This pin closes the shackle of a 454 kg hanging scale and carries the weighing link, and the user takes it out by hand, without tools, to fit the scale to a beam. Measured from the faced outer side of the shackle's plain eye, which is flat over 15 mm diameter, it passes that eye (10.5 mm bore, middle at 5.5 mm), then the link's lug (10.5 mm bore, from 12.5 to 32.5 mm), and screws into the far eye, tapped M10 x 1.5 from about 33.6 to 45.4 mm with its middle at 39.5 mm. The lug pulls with 4,450 N at the rated load and must leave no set at 8,900 N, the shackle's proof load; the pin must not work loose in use, it lives outdoors in wet and dust, and 20,000 are needed a year.

The lug bends the pin between the eyes. Each eye takes 2,225 N, and the lever to the middle is 17 - 5 = 12 mm, so a 10 mm shank (98.2 mm³) bears 272 MPa. The thread starts at 32 mm, ahead of the tapped eye, so that the eye sits on full thread. Its first root, 8.16 mm across, sees about 2,225 x 7.5 / 53 = 310 MPa. Bolt steel 23MnB4, hardened and tempered to class 10.9, yields at 940 MPa, which leaves ample room at the proof load, where shank and root see twice as much, about 540 and 620 MPa.

The shank is 45.5 mm long and fills the tapped eye. A 14 x 2.5 mm collar seats on the 15 mm face, and the pin is tightened there by hand. A thumb tab of 12.5 x 5 mm, 10 mm long, gives the grip.

Hand tightness alone does not surely keep the pin from turning loose. As the scale swings at the rated load, the lug drags on the pin with about 4,450 x 0.15 x 5 mm = 3.3 Nm. The eyes hold back with about as much, but friction changes with wet and dust, and fingers add only about 1 Nm. So the tab has a 3 mm hole through its 5 mm thickness, in the middle of its width and 5 mm above the collar. At each fitting, soft galvanized steel wire of 1 mm goes four times through the hole and round the shackle's leg, drawn taut so that it pulls the pin tighter, and is twisted on and off by hand. Even if the eyes held nothing, the tab would turn by a quarter turn at most before the wire holds it. From there the levers of the strands on the hole's two sides add up to at least 5 mm, the tab's thickness, so each side pulls across the pin with at most 3.3 / 0.005 = 660 N. That is about 930 N along the wire, which slants to the leg at about 45 degrees. At 350 MPa the four turns (3.14 mm²) bear about 1,100 N.

Collar and tab are cold headed in two blows and the thread is rolled, which wastes no steel. Only the tab's hole is drilled, before hardening. Chrome plating keeps off rust. A 1 mm chamfer starts the thread.

The model, in FreeCAD:

```python
"""Screw pin. The collar seats at z = 0, the brief's datum, and the shank runs from there toward -Z."""

import FreeCAD as App
import Part
from FreeCAD import Vector

PIN_D = 10
SCREW_PIN_L = 45.5
COLLAR_D = 14
COLLAR_T = 2.5
TAB_W = 12.5
TAB_T = 5
TAB_L = 10
WIRE_HOLE_D = 3


def edges_at(shape, z):
    return [e for e in shape.Edges if all(abs(v.Z - z) < 1e-6 for v in e.Vertexes)]


pin = Part.makeCylinder(PIN_D / 2, SCREW_PIN_L, Vector(0, 0, -SCREW_PIN_L))
pin = pin.makeChamfer(1, edges_at(pin, -SCREW_PIN_L))

collar = Part.makeCylinder(COLLAR_D / 2, COLLAR_T)
collar = collar.makeFillet(0.5, edges_at(collar, COLLAR_T))

x = (TAB_W - TAB_T) / 2
y = TAB_T / 2
outline = Part.Wire([
    Part.LineSegment(Vector(-x, -y, COLLAR_T), Vector(x, -y, COLLAR_T)).toShape(),
    Part.Arc(
        Vector(x, -y, COLLAR_T), Vector(TAB_W / 2, 0, COLLAR_T), Vector(x, y, COLLAR_T)
    ).toShape(),
    Part.LineSegment(Vector(x, y, COLLAR_T), Vector(-x, y, COLLAR_T)).toShape(),
    Part.Arc(
        Vector(-x, y, COLLAR_T), Vector(-TAB_W / 2, 0, COLLAR_T), Vector(-x, -y, COLLAR_T)
    ).toShape(),
])
tab = Part.Face(outline).extrude(Vector(0, 0, TAB_L))
tab = tab.makeFillet(0.2, edges_at(tab, COLLAR_T + TAB_L))

# Through the tab's thickness, for the wire that keeps the pin from turning loose
wire_hole = Part.makeCylinder(
    WIRE_HOLE_D / 2, 2 * TAB_T, Vector(0, -TAB_T, COLLAR_T + TAB_L / 2), Vector(0, 1, 0)
)

result = pin.fuse(collar).fuse(tab).cut(wire_hole).removeSplitter()
Part.show(result)
```
